- Carries test heads, focus stage and preamplifier on a vertical carriage; 40 a year.
- Datum: carriage's front face, centreline, its lower edge; (x, z) in mm.
- Carriage: M5 (±40, 186), (±34, 7); dowels (−20, 7), (−20, 186).
- Head plate, in front: M5 (−46, 16), (−2, 27), (46, 27); dowels (−16, −18), (35, 25). Two M4 screws from behind pass through to a head at (−9, −19.5), (13, −19.5).
- Focus stage, in front: M4 threads (±15.5, 110 and 154); dowels (±15.5, 132).
- Preamplifier board, 92 × 56, behind: M3 (±41, 279 and 325); plugs face forward and stay reachable.
- Leads enter at (31, −7), bush 24 × 12, and (−4, 176), bush 18 × 14, and run up to the board.
- Fixed cover above z 193: 111.2 wide inside, 25 deep ahead of the datum. Stroke 50 down.
- Load at the tip, 51 ahead, z −84: 400 N up, 200 N sideways.

One plate joins everything, so heads and lens keep their places to each other. It is milled from 6061-T6, with pockets and outline from behind, then the front.

The plate is 108 mm wide, which leaves 1.6 mm a side in the cover. Where it carries load it is 13 mm thick: 400 N at 51 mm bends it with 20 N m. That depth also sinks the M5 heads 5.5 mm, so the parts in front lie flat.

Leads run inside it. Ways are milled from behind to a 4 mm front skin, with an oval hole at each entry. They pass between the screws and dowels of the focus stage.

Above z 248 only the 4 mm skin goes on, as two tines with a 72 mm gap. The board hangs behind them on spacers, and its plugs are reached through the gap.

The two M4 screws at the bottom tie the head straight to this plate, so the test load can't peel off the head plate between them.

The model, in build123d:

```python
"""Front plate. y = 0 is its front face, 13 ahead of the carriage's, and y points back; z = 0 lies 108 above the carriage's lower edge.

Screws and dowels are placed in the machine's coordinates, where the carriage's front face is y = 79 and its lower edge z = 420."""

import math
from collections import Counter
from build123d import *

UP = (0, 0, 1)
DOWN = (0, 0, -1)
FRONT = (0, -1, 0)
BACK = (0, 1, 0)
RIGHT = (1, 0, 0)
SIDES = (-1, 1)
CUT = Mode.SUBTRACT
POCKET_R = 10
BOARD_T = 1.6
SPACER_H = 8
PREAMP_HOLES = [(a * 41, b * 23) for a in SIDES for b in SIDES]
SLIDE_H = 24
RIB_H = 19
DECK_W = RIB_H + SLIDE_H
COLUMN_FRONT = 194
SEAT_DEPTH = 1
RAIL_Y = COLUMN_FRONT + SEAT_DEPTH
BEAM = (490, 25, 145)
BEAM_BACK = RAIL_Y - SLIDE_H
BEAM_FRONT = BEAM_BACK - BEAM[1]
Z_FLOOR = 12
Z_COVER = (115, 613, 866)
CARRIAGE_W = 108
CARRIAGE_T = 12
CARRIAGE_Z = (420, 613)
CARRIAGE_MID = 528
FINGER_Z, HORN_X, HORN_Z = Z_COVER[1] - 29, 44, 668
CARRIAGE_FRONT = BEAM_FRONT - Z_FLOOR - DECK_W - CARRIAGE_T
FRONT_PLATE_T, FRONT_PLATE_Z = 13, (394, 752)
SKIRT_T, PREAMP_Z, PREAMP_FORK = 4, 722, 36  # inside the Z cover all through the stroke
FRONT_Y = CARRIAGE_FRONT - FRONT_PLATE_T
HEAD_PLATE_T = 8
HEAD_Y = FRONT_Y - HEAD_PLATE_T
MICRO_X = 2
BODY_SCREWS = (11, (400.5, 429))
CABLE_X = 31
CABLE_Z = 413
CABLE_BUSH = (24, 12, HEAD_PLATE_T + SKIRT_T)
BUSH_NIP = 0.3
OPTICS_CABLE, OPTICS_BUSH = (-4, 596), (18, 14, SKIRT_T)
FOCUS = (40, 12, 64)
FOCUS_HOLES = (15.5, 22)
PITCH = {2: 0.4, 2.5: 0.45, 3: 0.5, 4: 0.7, 5: 0.8, 6: 1, 8: 1.25}
CLEAR = {2: 2.4, 2.5: 2.9, 3: 3.4, 4: 4.5, 5: 5.5, 6: 6.6, 8: 9}
COUNTERBORE = {2.5: 5.2, 3: 6.5, 4: 8.2, 5: 10, 6: 11, 8: 15}
STANDARD = {"Cap screw": "ISO4762", "Button screw": "ISO7380", "Flat screw": "ISO10642", "Set screw": "ISO4026"}
DOWEL, DOWEL_PRESS, DOWEL_SLIP, DOWEL_PILOT = (4, 10), 3.98, 4.03, 3.8


def frame(origin, z=UP, x=None):
    return Location(Plane(origin, x_dir=x, z_dir=z))


def way(place, direction):
    return [round(v, 4) for v in (place * Pos(*direction)).position - place.position]


def square(a, b):
    return [(i * a, j * b) for i in SIDES for j in SIDES]


class Fasteners:
    """A pattern of like fasteners. Both pieces that it joins take their holes from it."""
    count, patterns = Counter(), []

    def __init__(self, piece, bought, direction, points, within, body):
        self.piece, self.bought, self.body = piece, bought, body
        self.faces = [within * frame(p, direction) for p in points]
        self.way = way(within, direction)
        self.names = [f"{piece}-{self.count[piece] + k + 1}" for k in range(len(points))]
        self.count[piece] += len(points)
        self.patterns.append(self)


class Screws(Fasteners):
    """The points lie on the outer face; grip is the way from there to the thread, sunk the depth of the counterbore."""

    def __init__(self, kind, d, length, direction, points, grip, sunk=0, within=Pos(), body="frame"):
        super().__init__(f"{kind} M{d}x{length}", f"{STANDARD[kind]} M{d}x{length}", direction, points, within, body)
        self.kind, self.d, self.length, self.grip, self.sunk = kind, d, length, grip, sunk
        self.places = [face * Pos(0, 0, -sunk) for face in self.faces]


class Dowels(Fasteners):
    """The points lie in the joint; the pins are pressed into the piece below it."""

    def __init__(self, direction, points, host, within=Pos(), body="frame"):
        super().__init__("Dowel", "ISO2338 %dx%d" % DOWEL, direction, points, within, body)
        self.host, self.length = host, DOWEL[1]
        self.places = [face * Pos(0, 0, -DOWEL[1] / 2) for face in self.faces]


class Spacers(Fasteners):
    """Male-female hexagon spacers, standing on the points."""

    def __init__(self, d, height, direction, points, within=Pos(), body="frame"):
        super().__init__(f"Spacer M{d}x{height}", f"hexagon spacer M{d} x {height}, male-female", direction, points, within, body)
        self.d, self.length, self.grip, self.sunk, self.places = d, 2 * d - 1, 0, 0, self.faces


FRONT_PLATE_AT = Pos(0, FRONT_Y, CARRIAGE_MID)
PREAMP_AT = frame((0, FRONT_Y + SKIRT_T + SPACER_H + BOARD_T, PREAMP_Z), FRONT, RIGHT)
FOCUS_AT = Pos(0, FRONT_Y, FINGER_Z - FOCUS[2])
FRONT_PLATE_SCREWS = Screws("Cap screw", 5, 16, FRONT, [(s * x, FRONT_Y, z) for s in SIDES for x, z in ((40, 606), (34, 427))], FRONT_PLATE_T, 5.5, body="carriage")
FRONT_PLATE_DOWELS = Dowels(FRONT, [(-20, CARRIAGE_FRONT, z) for z in (427, 606)], "Z carriage-1", body="carriage")
HEAD_PLATE_SCREWS = Screws("Flat screw", 5, 16, FRONT, [(-46, HEAD_Y, 436), (-2, HEAD_Y, 447), (46, HEAD_Y, 447)], HEAD_PLATE_T, body="carriage")
HEAD_PLATE_DOWELS = Dowels(FRONT, [(x, FRONT_Y, z) for x, z in ((-16, 402), (35, 445))], "Front plate-1", body="carriage")
PREAMP_SPACERS = Spacers(3, SPACER_H, DOWN, [(x, y, BOARD_T + SPACER_H) for x, y in PREAMP_HOLES], PREAMP_AT, "carriage")
FOCUS_SCREWS = Screws("Cap screw", 4, 16, BACK, [(x, FRONT_PLATE_T, FOCUS[2] / 2 + z) for x, z in square(*FOCUS_HOLES)], FRONT_PLATE_T, 4.5, FOCUS_AT, "carriage")
FOCUS_DOWELS = Dowels(FRONT, [(s * FOCUS_HOLES[0], 0, FOCUS[2] / 2) for s in SIDES], "Front plate-1", FOCUS_AT, "carriage")
THROUGH_SCREWS = Screws("Cap screw", 4, 25, BACK, [(MICRO_X + s * BODY_SCREWS[0], CARRIAGE_FRONT, BODY_SCREWS[1][0]) for s in SIDES], FRONT_PLATE_T + HEAD_PLATE_T, 2.5, body="carriage")


def block(x0, x1, y0, y1, z0, z1, mode=Mode.ADD):
    with Locations(((x0 + x1) / 2, (y0 + y1) / 2, (z0 + z1) / 2)):
        Box(abs(x1 - x0), abs(y1 - y0), abs(z1 - z0), mode=mode)


def slab(length, width, z0, z1, radius=0, at=(0, 0), plane=Plane.XY, mode=Mode.ADD):
    """A rectangle with round corners, extruded from z0 to z1 of the plane."""
    with BuildSketch(plane.offset(z0)) as outline:
        with Locations(at):
            if 2 * radius >= min(length, width):
                SlotOverall(max(length, width), min(length, width), rotation=90 * (width > length))
            elif radius:
                RectangleRounded(length, width, radius)
            else:
                Rectangle(length, width)
    extrude(outline.sketch, amount=z1 - z0, dir=plane.z_dir, mode=mode)


def pocket(x0, x1, y0, y1, z0, z1, radius, plane=Plane.XY):
    slab(abs(x1 - x0), abs(y1 - y0), z0, z1, radius, ((x0 + x1) / 2, (y0 + y1) / 2), plane, CUT)


def rod(d, z0, z1, at=(Pos(),), mode=Mode.ADD):
    with Locations(*[place * Pos(0, 0, (z0 + z1) / 2) for place in at]):
        Cylinder(d / 2, abs(z1 - z0), mode=mode)


def bore(d, z0, z1, at=(Pos(),)):
    rod(d, z0, z1, at, CUT)


def sink(d, depth, at, width=None):
    """A countersink or lead-in at the mouth of a hole, of 90 degrees unless its width is given."""
    with Locations(*[place * Pos(0, 0, -depth / 2) for place in at]):
        Cone(d / 2, d / 2 + (width or depth), depth, mode=CUT)


def local(pattern, place):
    return [place.inverse() * face for face in pattern.faces]


def clearance(place, *patterns):
    for s in patterns:
        at = local(s, place)
        bore(CLEAR[s.d], 0, -s.grip, at)
        if s.sunk:
            bore(COUNTERBORE[s.d], 0, -s.sunk, at)
        if s.kind == "Flat screw":
            sink(CLEAR[s.d], (2.24 * s.d - CLEAR[s.d]) / 2, at)


def threaded(d, depth, at, start=0):
    bore(d, -start, -start - depth, at)
    bore(round(d - PITCH[d], 1), -start, -start - depth - 2 * PITCH[d], at)


def tapped(place, *patterns, through=0):
    for s in patterns:
        if through:
            bore(s.d, -s.grip, -s.grip - through, local(s, place))
        else:
            threaded(s.d, math.ceil(s.length + s.sunk - s.grip + 1.5 * PITCH[s.d]), local(s, place), s.grip)


def reamed(place, *patterns, side, to=0):
    """Dowel holes: side -1 is the press fit under the joint, side 1 the slip fit above it.

    They are reamed all the way to the depth given; without one, the pilot goes on under the reamer's end."""
    for s in patterns:
        d, depth = DOWEL_PRESS if side < 0 else DOWEL_SLIP, DOWEL[1] / 2 + 0.5
        bore(d, 0, side * (to or depth), local(s, place))
        if not to:
            bore(DOWEL_PILOT, 0, side * (depth + 1), local(s, place))


FRONT_VIEW = Plane.XZ

z0, z1, cables, optics, horn = (z - CARRIAGE_MID for z in (*FRONT_PLATE_Z, CABLE_Z, OPTICS_CABLE[1], HORN_Z))
half, skirt, skin = CARRIAGE_W / 2, CARRIAGE_Z[1] - CARRIAGE_MID + 1, SKIRT_T
with BuildPart() as plate:
    block(-half, half, 0, FRONT_PLATE_T, z0, z1)
    block(-half, half, skin, FRONT_PLATE_T, horn, z1, CUT)  # a thin skirt that slides behind the cover
    pocket(-HORN_X, HORN_X, skirt, z1, -skin, -FRONT_PLATE_T, POCKET_R, FRONT_VIEW)
    pocket(-PREAMP_FORK, PREAMP_FORK, horn, z1 + 20, 0, -skin, POCKET_R, FRONT_VIEW)  # the preamplifier's plugs are reached through it
    for x0, x1, low, high in ((9, 47, cables - 7, cables + 7), (9, 27, cables - 7, -40), (-28, 28, -68, -12), (-9, 9, -30, 80), (-14, 14, optics - 10, skirt + 10)):
        pocket(x0, x1, low, high, -skin, -FRONT_PLATE_T, 7, FRONT_VIEW)  # cable way
    slab(*(v - BUSH_NIP for v in OPTICS_BUSH[:2]), 0, -skin, OPTICS_BUSH[1], (OPTICS_CABLE[0], optics), FRONT_VIEW, CUT)
    slab(*(v + BUSH_NIP for v in CABLE_BUSH[:2]), 0, -skin, CABLE_BUSH[1], (CABLE_X, cables), FRONT_VIEW, CUT)
    clearance(FRONT_PLATE_AT, FRONT_PLATE_SCREWS, FOCUS_SCREWS, THROUGH_SCREWS)
    tapped(FRONT_PLATE_AT, HEAD_PLATE_SCREWS, through=FRONT_PLATE_T)
    tapped(FRONT_PLATE_AT, PREAMP_SPACERS, through=SKIRT_T)
    reamed(FRONT_PLATE_AT, FRONT_PLATE_DOWELS, side=1)
    reamed(FRONT_PLATE_AT, HEAD_PLATE_DOWELS, FOCUS_DOWELS, side=-1)

result = plate.part
```
